Both legs of a walking toy hang on cross rods through the gearbox, two rods to a toy, so 120,000 a year.

From the toy's middle, the same on both sides:
- gearbox side: 0.8 sheet, outer face at 23.5, 3.1 hole;
- a loose spacer, 23.6 to 28.0;
- the leg's sheet lever, 28.1 to 28.9, 3.1 hole; on the second rod a parallel link of the same sheet, place and hole;
- outside it an E-clip, 0.4 thick, for a 2.4 groove.

The levers rock 5.6° each way, 83 times a minute, and need a little side play. When a child pushes a toe back, the lever loads the rod with 76 N across it. Squeezing the knees pushes a lever out against its clip with 60 N.

The 76 N acts 5.4 mm outside the gearbox's side, which makes 410 N mm. On a 3 mm rod that is 155 MPa. A 2 mm rod would see over 500, too much for a plain low-carbon wire. So it is 3 mm C10C, cut and chamfered on a header. A header can't form the two grooves, so they are turned afterwards, and then the rod is zinc plated.

It has no head. A groove near each end takes the same clip, so the rod goes in either way round and both legs come off alike.

The grooves start 29.05 from the middle and are 0.5 wide. That leaves each lever about 0.35 mm of side play. Beyond each groove 1.5 mm of rod, 1.25 of it at full diameter, backs the clip against the 60 N. The whole rod is 62.1 long, with chamfered ends to find the holes.

The part in CadQuery (millimetres):

```python
"""Hip rod. It lies along z with one end at z = 0, so the toy's middle is at z = 31.05."""

import cadquery as cq

LEG_X = 28.5
ROD_D = 3
LEVER_SHEET = 0.8
CLIP_X = LEG_X + LEVER_SHEET / 2 + 0.15
GROOVE = 2.4  # groove of the 1/8 inch E-clips

length = 2 * CLIP_X + 4
c = 0.25
grooves = [(GROOVE, 1.5, 0.5), (GROOVE, 2 * CLIP_X + 2, 0.5)]

wire = cq.Workplane("XY").circle(ROD_D / 2).extrude(length).faces("<Z or >Z").edges().chamfer(c)
for d, z, width in grooves:
    wire = wire.cut(cq.Workplane("XY", origin=(0, 0, z)).circle(ROD_D).circle(d / 2).extrude(width))

result = wire
```
